- Turns the cage of a hobbing machine's differential through a worm when helical gears are cut. For spur gears its front end is locked.
- Positions in mm from the worm's middle, positive to the front.
- Two bushes of 28 bore, at 146 to 176 on either side.
- Worm: 28 bore, cross-pinned at 32 by a 6 mm pin.
- Three collars of 28 bore, 16 wide, with 6 mm pins at -138, 138 and 447.
- The shaft passes a 29 mm hole at 417 to 435.
- Hubs of 28 bore fill 455 to 492, on an 8 x 7 x 32 key, under a 5 mm washer with an M10 x 25 screw.
- Worm and inner collars are in place before the shaft is pushed in from the front.
- Loads: 2.5 N m, 530 N of thrust either way, 100 N sideways on the front gear.
- Oil inside, grease in front. 60 needed yearly.

Everything on this shaft has a 28 mm bore, and the shaft has to slide through worm, collars and bushes from one end. It therefore has no shoulders: one diameter, 27.96 mm, over its whole 667 mm. That leaves 0.04 mm to run in the bushes.

Pinned collars do the work of shoulders. Four 6 mm cross holes take the pins for the worm and three collars. A pin that holds the full thrust is sheared at two sections by 530 / 57 = 9 MPa.

With pins at exactly -138 and 138, the two inner collars would touch both bushes, at -146 and 146. That would leave no end play, and the shaft could bind. Their cross holes are therefore at -137.9 and 137.9, which gives 0.2 mm.

The front gear sits 307 mm beyond its bush, but bending there is only 100 x 307 / 2,150 = 14 MPa. C45 is enough, unhardened.

The key seat is 4 mm deep at the front end. The shaft stops 1 mm inside the last hub, so the washer clamps the hubs against the front collar. That collar's pin bears the screw's whole pull. At the 48 N m usual for an M10 screw of class 8.8 this is about 48,000 / (0.2 x 10) = 24,000 N, or 24,000 / 57 = 420 MPa, too much for the pin. The screw is therefore tightened to 10 N m at most: 5,000 N, or 88 MPa. The key carries the torque.

Bright bar is already close to size. It is faced and tapped on the lathe, then keyed, reamed for its pins and ground.

The part in CadQuery (millimetres):

```python
"""Differential worm shaft."""

import cadquery as cq


def both(half, middle=0):
    return (middle - half, middle + half)


RUN = 0.04
SEAT = 28
HUB = 37
KEY_W = 8
KEY_L = 32
KEY_DEEP = 4
SLEEVE_FLANGE = 20
BUSH_FLANGE = 4
END_PLAY = 0.2
PIN_D = 6
COLLAR_L = 16
WORM_PIN = 32
WELL_HALF = 150
CASE_FRONT = -435


def key_seat(z, d=SEAT, width=KEY_W, length=KEY_L, deep=KEY_DEEP):
    return cq.Workplane("YZ", origin=(d / 2 - deep, 0, z)).slot2D(length, width, 90).extrude(deep + 1)


def pin_holes(*heights):
    return cq.Workplane("YZ").pushPoints([(0, z) for z in heights]).circle(PIN_D / 2).extrude(60, both=True)


def plain_shaft(span, pins=(), keys=()):
    start, end = span
    shaft = (
        cq.Workplane("XY", origin=(0, 0, start))
        .circle((SEAT - RUN) / 2)
        .extrude(end - start)
        .faces("<Z or >Z")
        .edges()
        .chamfer(1)
    )
    if pins:
        shaft = shaft.cut(pin_holes(*pins))
    for z in keys:
        shaft = shaft.cut(key_seat(z))
    return shaft


DIFF_COLLAR = WELL_HALF - BUSH_FLANGE - END_PLAY / 2 - COLLAR_L  # half the end play at each bush
DIFF_SHOULDER = SLEEVE_FLANGE - CASE_FRONT
DIFF_KEY, DIFF_END = DIFF_SHOULDER + (HUB - 1) / 2, DIFF_SHOULDER + HUB - 1


def make_differential_worm_shaft():
    """Its front end takes the last lead change gear, between a pinned collar and an end washer."""
    shaft = plain_shaft(
        (-176, DIFF_END),
        (WORM_PIN, *both(DIFF_COLLAR + COLLAR_L / 2), DIFF_SHOULDER - COLLAR_L / 2),
        [DIFF_KEY],
    )
    return shaft.cut(cq.Workplane("XY", origin=(0, 0, DIFF_END)).circle(10 / 2).extrude(-24))


result = make_differential_worm_shaft()
```
